Rising mast of a model forklift. A chain runs round it and carries the fork.

Datum: mast centre, floor; x left, −y front; mast down; mm.

- Travel 70. Room: z 5 to 120.
- Chain: 9 wide, pins 9.25 before and behind centre; slides over both ends, 12 N a strand.
- Body guides: 45° V ribs on both sides, tips x ±5.25, in a slot 14.6 wide.
- Fork: 45° hooks, tips x ±5.5, back faces y −3.75, run from z 12 to 103.
- Pinion: module 1, 16 teeth, 20°, axis along y at x 13.8, z 92; face starts at y 3.2. Force 24 N.
- Stops: channel on the right, to x −9.55, y 2.75 to 6.75; floor z 22, roof z 95.
- Hall sensor at x −8, y 4, z 99.2: one 3 × 2 magnet 1.5 above it when down, another 1.5 below it when up.
- 50 a year, indoors.

One bar has to be guide, rack and chain track, so each side gets its own job. It is 13.6 × 13 mm and 99.5 mm long. Both ends are half ellipses, 8 mm high, over which the links slide.

The whole front is a dovetail rail for the fork's hooks, with a neck 10.2 mm wide. V grooves in both flanks take the body's ribs. The rack lies at the rear left, behind the groove, and a lug 3 mm high at the rear right meets both stops. Two pockets open to the rear take the magnets.

The rack tooth is the weak place. At 24 N, with 3.3 mm in mesh and a root 2.36 mm thick, it sees 24 × 2.25 / 3.06 = 18 MPa, across the layers. That is to be tested.

It is filament printed in solid PLA on its rack side. The curved ends are then drawn as smooth outlines, not as steps that would catch the chain.

The model, in FreeCAD:

```python
"""Mast."""

import math
import FreeCAD as App
import Part
from FreeCAD import Vector

PLAY = 0.25  # sliding faces, a side
FIT = 0.1  # seats, a side
MODULE, THINNING = 1, 0.12  # every gear; each tooth is thinned for backlash
HEIGHT = 113
STROKE, RISE = 70, 35
MAST_Y, MAST_Z0, MAST_Z1 = -56, 9, 108.5
MAST_W, LANE, NOSE, MAST_BEVEL = 13.6, 6.5, 8, 1.5
VEE_X, VEE_FLAT = 5, 0.6
RAIL_LAND, RAIL_X, RAIL_BACK, RAIL_Z0 = 0.5, 5.1, -3.5, 11  # the mast's front is a dovetail rail for the fork
STOP_X, STOP_Y, STOP_Z, STOP_H = 9.3, 3, 22, 3
MAGNET_D, MAGNET_H, MAGNET_X, MAGNET_Y = 3, 2, -5.9, 4  # two in the mast mark the ends of its stroke
SENSOR_AT = (-8, MAST_Y + MAGNET_Y, 99.2)
SENSOR_LEAD = 1.5  # at a stop the magnet is this far short of the sensor, where its field rises fastest
MAGNET_ZS = (SENSOR_AT[2] - STROKE - SENSOR_LEAD, SENSOR_AT[2] + SENSOR_LEAD)
SLOT_X = 7.3
LINK_W = 9
JAW_Z1 = 103
RACK_X = MAST_W / 2 - MODULE
LIFT_Z = 92
SIDES = (-1, 1)


def block(x0, x1, y0, y1, z0, z1):
    """A box between six faces."""
    return Part.makeBox(abs(x1 - x0), abs(y1 - y0), abs(z1 - z0), Vector(min(x0, x1), min(y0, y1), min(z0, z1)))


def outline(points):
    return Part.Face(Part.makePolygon(points + points[:1]))


def nose(z, tip):
    """Half an ellipse on the mast's left face, from -y over the tip to +y."""
    x = -MAST_W / 2
    ellipse = Part.Ellipse(Vector(x, 0, tip), Vector(x, LANE, z), Vector(x, 0, z))
    return Part.ArcOfEllipse(ellipse, -math.pi / 2, math.pi / 2).toShape()


low, high = MAST_Z0 + NOSE, MAST_Z1 - NOSE
front, rear = [
    Part.LineSegment(Vector(-MAST_W / 2, y, low), Vector(-MAST_W / 2, y, high)).toShape() for y in (-LANE, LANE)
]
profile = Part.Wire([nose(high, MAST_Z1), rear, nose(low, MAST_Z0), front])
bar = Part.Face(profile).extrude(Vector(MAST_W, 0, 0))
part = bar.makeChamfer(MAST_BEVEL, [e for e in bar.Edges if abs(abs(e.CenterOfMass.x) - MAST_W / 2) < 1e-3])

# the fork's rail, which runs on straight beside the chain at both noses
part = part.cut([block(s * RAIL_X, s * MAST_W, -MAST_W, RAIL_BACK, 0, HEIGHT) for s in SIDES])
added = [
    block(s * (LINK_W / 2 + PLAY), s * MAST_W / 2, -LANE, RAIL_BACK, RAIL_Z0, JAW_Z1 + STROKE - 2 * RISE)
    for s in SIDES
]
# stop lug on the right, rack on the left
added.append(block(-STOP_X, 0, STOP_Y, LANE, STOP_Z, STOP_Z + STOP_H))
added.append(block(0, MAST_W / 2, STOP_Y, LANE, MAST_Z0 + NOSE, MAST_Z1 - NOSE))
part = part.multiFuse(added).removeSplitter()

step, flank = math.pi * MODULE, math.tan(math.radians(20))
gap = lambda x: step / 4 + THINNING / 2 + (x - RACK_X) * flank
root, out = RACK_X - 1.25 * MODULE, MAST_W / 2 + FIT
cuts = []
for k in range(math.floor((RISE - STROKE) / step) - 1, math.ceil(RISE / step) + 2):
    z = LIFT_Z - RISE + k * step
    tooth_gap = [(root, -gap(root)), (out, -gap(out)), (out, gap(out)), (root, gap(root))]
    cuts.append(outline([Vector(x, STOP_Y - FIT, z + dz) for x, dz in tooth_gap]).extrude(Vector(0, LANE, 0)))
for s in SIDES:  # V grooves for the guides, and the grooves behind the rail
    vee = [(VEE_X, -VEE_FLAT), (SLOT_X, VEE_X - VEE_FLAT - SLOT_X), (SLOT_X, SLOT_X - VEE_X + VEE_FLAT), (VEE_X, VEE_FLAT)]
    groove = [(MAST_W / 2 + 1, RAIL_LAND - LANE - 1), (RAIL_X, RAIL_LAND - LANE + MAST_W / 2 - RAIL_X), (RAIL_X, RAIL_BACK), (MAST_W / 2 + 1, RAIL_BACK)]
    for points in (vee, groove):
        cuts.append(outline([Vector(s * x, y, 0) for x, y in points]).extrude(Vector(0, 0, HEIGHT)))
for z in MAGNET_ZS:  # pockets for the magnets, open to the rear
    cuts.append(block(MAGNET_X - FIT / 2, MAGNET_X + MAGNET_H + FIT, MAGNET_Y - MAGNET_D / 2, 2 * LANE, z - MAGNET_D / 2 - FIT, z + MAGNET_D / 2 + FIT))

result = part.cut(cuts).removeSplitter()
Part.show(result)
```
